Four long copper bars run side by side behind the mounting plate of a switchgear cabinet. They need a support part-way along, carried by the plate.

- Datum: the plate's back face, at the level of the bars' undersides.
- Bars: 25 × 5 mm, lying flat, centred 105, 153, 201 and 249 mm from the plate. Three are phases at up to 456 V between them, and one is neutral.
- A grooved cap comes down over the bars and holds them sideways. Its three M5 screws are 81, 177 and 273 mm from the plate.
- Plate: 3 mm steel, reachable from the front.
- One side carries two cable tie bases, 25 mm square, 67 and 153 mm from the plate.
- Weight of bars and their current transformers: 3.3 kg, taken as all resting here.
- Short circuit, 17 kA peak: neighbouring bars push each other along the support with up to 280 N.
- Dusty room, warm air from transformers below.
- 300 a year.

The support touches all four bars, so it must insulate, and it must stay stiff in warm air. Glass-epoxy laminate does both. The shape is a plain bar, 20 × 40 mm and 283 mm long, sawn from sheet and standing out from the plate like a bracket.

The weight is 32 N at a mean reach of about 180 mm, or 6 N m. On a section modulus of 20 × 40²/6 = 5333 mm³ that is 1 MPa. The height is there for the fixing and the tie bases. Two M6 threads in the end face sit 10 and 30 mm below the bars, and the upper screw sees at most 6 N m/30 mm = 200 N. The 25 mm tie bases also fit on the side.

Three M5 threads in the top take the cap's screws, each 9 mm from the nearest bar's edge. In a short circuit the cap's grooves pass the bars' push through these screws into the cleat. All threads are 15 mm deep, three diameters for M5, because laminate threads are weaker than steel ones.

The part in build123d (millimetres):

```python
"""Bar cleat. Stands out from the switchgear plate under the four long bars.
The bars' undersides lie on z = 0, and the plate's back face on y = -177."""

from build123d import *

PLATE_T = 3
TERMINAL_PITCH = 48
TAPPED_DEPTH = 15  # of blind threads in laminate
GEAR_PLATE_Y = -180
CLEAT_W = 20
CLEAT_H = 40
CLEAT_END = 106
CLEAT_SCREWS = 20
CAP_SCREW_YS = [row * 2 * TERMINAL_PITCH for row in (-1, 0, 1)]
ON = (Align.CENTER, Align.CENTER, Align.MIN)
UNDER = (Align.CENTER, Align.CENTER, Align.MAX)
CUT = Mode.SUBTRACT
BOTH = (-1, 1)

back = GEAR_PLATE_Y + PLATE_T
with BuildPart() as cleat:
    with Locations((0, (back + CLEAT_END) / 2)):
        Box(CLEAT_W, CLEAT_END - back, CLEAT_H, align=UNDER)
    with Locations([(0, y) for y in CAP_SCREW_YS]):
        Hole(5 / 2, TAPPED_DEPTH)
    with Locations([(0, back, (side * CLEAT_SCREWS - CLEAT_H) / 2) for side in BOTH]):
        Cylinder(6 / 2, TAPPED_DEPTH, rotation=(-90, 0, 0), align=ON, mode=CUT)

result = cleat.part
```
